- Job: one of two level rails that carry the gearbox of an unmanned helicopter and, through it, all the lift.
- Datum: middle of the rail's length; distances run along it.
- Posts of 25 mm square steel tube are welded underneath at ±140 mm. Cross tubes of the same size butt against the inner side at ±140 mm.
- Gearbox feet bolt down on top at ±60 mm through upright sleeves, 16 mm outside.
- Equipment shelves and stays screw on at ±253 and ±377 mm into upright sleeves, 11 mm outside. The shelves end at 390 mm.
- Load: up to 1,000 N, up or down, at each gearbox foot.
- Outdoors, painted after welding.
- 80 a year.

The rail is a beam on two posts 280 mm apart, loaded 80 mm inside each. Taken as simply supported, it sees 1,000 N × 80 mm = 80 N m.

I use S355 square tube, 25 × 1.5 mm. It welds directly to the steel posts, and its faces lie flush with theirs. The weakest section is at the 16.1 mm holes, where about 440 mm³ remains if the sleeves are ignored. That gives 182 MPa, about half of yield.

The tube is sawn to 780 mm, so it ends with the shelves and leaves 13 mm beyond the last screw's centre. All holes go straight through both walls: two of 16.1 mm and four of 11.1 mm. The 0.1 mm of play lets the sleeves slide in before welding. The pattern is symmetrical, so the same rail fits left and right.

The part in OpenSCAD (millimetres):

```openscad
// Top rail.

$fn = 96;

TUBE = 25;
TUBE_WALL = 1.5;
RAIL_HALF = 390;
CASE_FOOT_Y = 60;
// welded sleeves: no screw squeezes a bare frame tube
CRUSH_D = 16;
TAPPED_D = 11;
CRUSH_HOLE = CRUSH_D + 0.1;
TAPPED_HOLE = TAPPED_D + 0.1;
SHELF_Y = 315;
SHELF_BOLT = 62;

length = 2 * RAIL_HALF;
eps = 0.01;

module rounded_square(size, r) {
    offset(r = r) square(size - 2 * r, center = true);
}

module tube() {
    rotate([90, 0, 0])
        linear_extrude(length, center = true)
            difference() {
                rounded_square(TUBE, 2 * TUBE_WALL);
                rounded_square(TUBE - 2 * TUBE_WALL, TUBE_WALL);
            }
}

// Holes through both walls, at each y and its mirror image
module holes(d, places) {
    for (side = [-1, 1], y = places)
        translate([0, side * y, 0])
            cylinder(d = d, h = TUBE + 2 * eps, center = true);
}

difference() {
    tube();
    holes(CRUSH_HOLE, [CASE_FOOT_Y]);
    holes(TAPPED_HOLE, [SHELF_Y - SHELF_BOLT, SHELF_Y + SHELF_BOLT]);
}
```
